- Sets the preload of a reducer's two main ball bearings by filling the gap behind one inner ring.
- Seat: a ground shaft of 131.02 mm, ending at a shoulder 144 mm in diameter.
- Bearing ring: its flat back face, 133 to 143 mm outside a 1 mm chamfer at the bore, stands nominally 2 mm from that shoulder. The true gap is measured on every unit and differs by a few tenths.
- Load: 11,760 N of thrust along the axis, with a tilting moment of 1,764 N m on the pair. No relative motion.
- It must drop over the shaft by hand, before the ring is pressed on.
- One for each reducer, 3,000 a year.

What matters here is thickness, and that is known only once the unit has been gauged. So the part is a plain flat ring whose faces are ground to the measured gap, nominally 2 mm.

For its outline I laser-cut C45 plate. At 3,000 a year a blanking tool for a ring this wide is hard to justify, and neither edge locates anything precisely. The 131.4 mm bore drops over the shaft with 0.38 mm to spare. The 143 mm outside matches the bearing ring's back and stays inside the shoulder.

The bearing ring touches 2,170 mm² of the annulus, from 133 to 143 mm, so the thrust alone presses with 11,760 / 2,170 = 5.4 MPa. If this face took the whole tilting moment as well, 1,764,000 N mm on a section modulus of 72,300 mm³ would add 24 MPa at the edge. C45 yields above 300 MPa, so it needs no hardening for these 30 MPa. Tumbling removes the cutting burr before grinding, so the ring lies flat.

The part in FreeCAD (millimetres):

```python
"""Preload spacer."""

import FreeCAD as App
import Part
from FreeCAD import Vector

SPACER_OD, SPACER_BORE, SPACER_T = 143, 131.4, 2  # ground within 0.4 to the gauged stack, before the ring is pressed on; it preloads the main bearings
outer_d = SPACER_OD
inner_d = SPACER_BORE
thickness = SPACER_T

ring = Part.makeCylinder(outer_d / 2, thickness).cut(Part.makeCylinder(inner_d / 2, thickness))

result = ring
Part.show(result)
```
